Each arm of a six-rotor drone starts with a hollow beam that carries the arm's load into the hub and its leads out; 6,000 are needed a year. Measured from the hub's axis, two hub plates 35 mm apart grip it above and below out to 91 mm, with vertical M4 bolts at 69 and 85 mm and a prop block 30 mm high and 8 mm wide between its walls there, while a hinge block grips it from 158 to 204 mm in a 36 mm round seat with flats 35 mm apart, with a 5 mm locating peg from above at 182 mm and a 2.9 mm screw for a connector holder from below at 185 mm. The rotor lifts 88 N at 645 mm, in spray and dust, which a rubber bung in the bore at 102 to 108 mm keeps out of the hub.

The section is the same all along, so I extrude it in 6063-T6, saw it to 148 mm and drill it in a jig.

Outside it is 36 mm round with two flats 35 mm apart, which the plates press on and which stop it turning in the hinge block. The bore is 32 mm, with inner flats 30.2 mm apart. The prop block slides in there, and the bolts close the 0.2 mm of play. The walls are 2.4 mm thick at the flats, 2 mm beside them and 1.3 mm under the flutes.

The worst section is at the outer bolt: 88 N × 0.56 m = 49 N m on about 1,400 mm³ gives 35 MPa. At the hole's edge that is roughly 105 MPa, against a yield of 170.

The peg's hole is 5.2 mm and goes through the upper wall only. Twelve shallow flutes run along the outside, and ten 2.5 mm vents open between hub and hinge.

CAD program (FreeCAD, mm):

```python
"""Arm root. Fluted extrusion that carries the arm and its leads. x runs outward from its inner end, which lies 56 mm from the hub's axis; z is up."""

import math
import FreeCAD as App
import Part
from FreeCAD import Vector

HINGE_R = 225
CLEAR_M3 = 3.4
ROOT_D, ROOT_BORE, ROOT_FLATS, ROOT_FROM, ROOT_L = 36, 32, 35, 56, 148
ROOT_BOLT_R, ROOT_BOLT_HOLE = (69, 85), 4.2
SPACER, SPACER_PLAY = (24, 8, 30), 0.2  # the prop block's length, width and height; it lies between two flats in the bore, and the bolts close its play
FLUTE_D, FLUTE_DEPTH, FLUTE_ANGLES = 2.4, 0.7, (36, 50, 64)
VENT_D, VENT_R, VENT_ANGLE = 2.5, (113, 122, 131, 140, 149), 18
SEAT_SCREW_R = 185
KEY_X = -43
KEY_HOLE = 5.2
ROOT_HALF = ROOT_FLATS / 2
ROOT_INSIDE = (SPACER[2] + SPACER_PLAY) / 2
UP = Vector(0, 0, 1)
DOWN = Vector(0, 0, -1)
OUTWARD = Vector(1, 0, 0)
SIDES = (1, -1)


def polar(r, angle):
    return (r * math.cos(math.radians(angle)), r * math.sin(math.radians(angle)))


def hole(at, way, d, depth):
    return Part.makeCylinder(d / 2, depth, Vector(*at), way)


def flatted_rod(d, half):
    """A round rod along x, with a flat above and below."""
    rod = Part.makeCylinder(d / 2, ROOT_L, Vector(0, 0, 0), OUTWARD)
    return rod.common(Part.makeBox(ROOT_L, 2 * ROOT_D, 2 * half, Vector(0, -ROOT_D, -half)))


def root_bore():
    """Round, with a flat behind each of the outer ones."""
    return flatted_rod(ROOT_BORE, ROOT_INSIDE)


def root_extrusion():
    flute = Part.makeCylinder(FLUTE_D / 2, ROOT_L, Vector(0, 0, ROOT_D / 2 + FLUTE_D / 2 - FLUTE_DEPTH), OUTWARD)
    # the flute is drawn at the top, 90 degrees from +y
    flutes = [flute.rotated(Vector(0, 0, 0), OUTWARD, half + s * angle - 90) for angle in FLUTE_ANGLES for s in SIDES for half in (0, 180)]
    return flatted_rod(ROOT_D, ROOT_HALF).cut(flutes).cut(root_bore())


ROOT_VENTS = [((r - ROOT_FROM, *polar(ROOT_D / 2, angle)), Vector(0, *polar(-1, angle))) for r in VENT_R for angle in (VENT_ANGLE, 180 - VENT_ANGLE)]
ROOT_KEY_X = HINGE_R + KEY_X - ROOT_FROM

holes = [hole((r - ROOT_FROM, 0, ROOT_HALF), DOWN, ROOT_BOLT_HOLE, ROOT_FLATS) for r in ROOT_BOLT_R]
holes.append(hole((SEAT_SCREW_R - ROOT_FROM, 0, -ROOT_HALF), UP, CLEAR_M3, 5))
holes.append(hole((ROOT_KEY_X, 0, ROOT_HALF), DOWN, KEY_HOLE, 5))
holes += [hole(at, way, VENT_D, 4) for at, way in ROOT_VENTS]

root = root_extrusion()
for tool in holes:
    root = root.cut(tool)

result = root.removeSplitter()
Part.show(result)
```
